A 16 kg tool used on scaffolding needs a fixed point for its lanyard. The place is the joint between barrel and valve block, which are screwed together and can clamp something 3 mm thick between them.

From the barrel's axis: the thread that passes through is 60 mm in diameter, the barrel's end face is 69.8 mm outside, and the valve block's shoulder is 78 mm. In front, a handle's collar of 85 mm outside diameter turns on the barrel and needs a flat stop. The lanyard's hook is 10 mm thick and must go in without touching the collar.

Count on three times the tool's weight. The part is rubbed by the collar and stands in the rain. Yearly need: 600.

The clamped gap sets the thickness, so this is a flat part, cut by laser from 3 mm sheet and tumbled to take off the burrs. There is no bending and no tooling. The collar would rub off any coating, so I choose stainless steel 420. After tumbling it is hardened in vacuum and tempered at about 250 °C, clamped flat, to about 48 HRC. As annealed sheet it would rust sooner in the rain, and would be too soft for the lanyard's pull.

A round disc of 84 mm with a 60.6 mm hole slips over the thread. It is clamped near the hole, and its outer part is the collar's stop. A tab 31 mm wide rises to 65 mm from the axis. Its window is 22 × 14 mm and takes the hook easily. It begins at 46.5 mm, 4 mm outside the collar.

Webs of 4.5 mm are left at the sides and top. When the lanyard pulls straight out from the barrel, the top one bends most: 470 N × 22/8 over 3 × 4.5²/6 mm³ is 128 MPa. But the tool hangs with its heavy head down, and the lanyard then pulls largely along the barrel. This bends the side webs flatwise. With the whole load at the middle of the top web, 16.25 mm above the window's foot, 470 N × 16.25 mm over 2 × 4.5 × 3²/6 mm³ is 566 MPa. Annealed 420 yields at about 345 MPa; hardened as above it bears over 1000 MPa. The tab's corners are rounded by 4 mm.

The model, in FreeCAD:

```python
"""Strap eye."""

import math

import FreeCAD as App
import Part
from FreeCAD import Vector

STRAP_T, STRAP_D, STRAP_BORE, STRAP_TAB, STRAP_TOP, STRAP_WINDOW, STRAP_R = 3, 84, 60.6, 31, 65, (22, 14), 4


def upright_edges(shape):
    return [e for e in shape.Edges if abs(e.Vertexes[0].Z - e.Vertexes[-1].Z) > STRAP_T / 2]


bore = Part.makeCylinder(STRAP_BORE / 2, STRAP_T)
window = Part.makeBox(
    STRAP_WINDOW[0],
    STRAP_WINDOW[1],
    STRAP_T,
    Vector(-STRAP_WINDOW[0] / 2, STRAP_TOP - (STRAP_TAB - STRAP_WINDOW[0]) / 2 - STRAP_WINDOW[1], 0),
)
window = window.makeFillet(STRAP_R / 2, upright_edges(window))

# Outline: the tab runs into the disc at shoulder_y
half_tab = STRAP_TAB / 2
shoulder_y = math.sqrt((STRAP_D / 2) ** 2 - half_tab**2)
right = Vector(half_tab, shoulder_y, 0)
top_right = Vector(half_tab, STRAP_TOP, 0)
top_left = Vector(-half_tab, STRAP_TOP, 0)
left = Vector(-half_tab, shoulder_y, 0)
outline = Part.Wire([
    Part.LineSegment(right, top_right).toShape(),
    Part.LineSegment(top_right, top_left).toShape(),
    Part.LineSegment(top_left, left).toShape(),
    Part.Arc(left, Vector(0, -STRAP_D / 2, 0), right).toShape(),
])

eye = Part.Face(outline).extrude(Vector(0, 0, STRAP_T))
eye = eye.makeFillet(STRAP_R, upright_edges(eye))
eye = eye.cut(bore).cut(window)

result = eye
Part.show(result)
```
